An emergency stop button sits in the roof of an outdoor cart. It should be sunk, so that branches don't strike it from the side, yet be easy to hit with the palm, and rain must not stand round it.

Its mount goes into a 60 mm hole in the roof's 3 mm plastic skin, from below. The roof slopes 14° down to the rear. The button fits a 22 mm panel hole; its 40 mm head ends 32 mm above its seat and should stand about 10 mm above the roof. A nut 5 mm high holds it from behind. A soft hose of 8 mm bore leads the water away to the rear. Reckon with a blow of 100 N on the button. 20 a year are needed.

The button's height settles the depth: the floor is 22 mm below the roof, so a 32 mm head stands 10 mm proud. The cup is 54 mm wide inside, which leaves 7 mm round the head. Wall and floor are 2.5 and 3 mm thick, and the floor has a 22.5 mm hole for the button.

A flange 9 mm wide is bonded under the skin. A blow pulls it away from the skin, but 100 N over some 1,880 mm² is only 0.05 MPa.

The roof slopes to the rear, so water gathers at the cup's rear wall. The spout leaves there. Its 4.8 mm bore ends 0.1 mm above the floor, so almost nothing stays behind. Its outside of 7.9 mm is 0.1 mm thinner than the hose's bore, which leaves room for glue: the hose must be glued on, as a plain spout of this size doesn't grip it.

With the spout across the cup's axis, a mould would need a slide. At 20 a year the cup is printed in PA12 powder, then filled and painted.

The model, in build123d:

```python
"""Stop cup."""

from build123d import *

WALL = 3
BOND = 0.1
STOP_CUP_D = 60
HOSE_BORE = 8
HOSE_DROP = 19.5


def outline(corners, plane=Plane.XY):
    """A face through corners (u, v), or (u, v, radius) where one is rounded."""
    with BuildSketch() as sketch:
        Polygon(*[c[:2] for c in corners], align=None)
        for u, v, radius in (c for c in corners if len(c) > 2):
            fillet(sketch.vertices().sort_by_distance((u, v, 0))[0], radius)
    return plane * sketch.face()


def rod(at, along, d, length):
    return Solid.make_cylinder(d / 2, length, Plane(at, z_dir=along))


def turned(corners):
    """The half section of a turned piece, from corners (radius, z)."""
    return outline(corners, Plane.XZ)


r = STOP_CUP_D / 2 - 0.3
with BuildPart() as part:
    revolve(turned([(11.25, -25), (r, -25), (r, -WALL - 3), (r + 9, -WALL - 3), (r + 9, -WALL), (r, -WALL), (r, 0), (r - 2.5, 0), (r - 2.5, -22), (11.25, -22)]), Axis.Z)
    add(rod((0, r - 2, -HOSE_DROP), (0, 1, 0), HOSE_BORE - BOND, 16))  # drains the cup
    add(rod((0, r - 5, -HOSE_DROP), (0, 1, 0), 4.8, 20), mode=Mode.SUBTRACT)

result = part.part
```
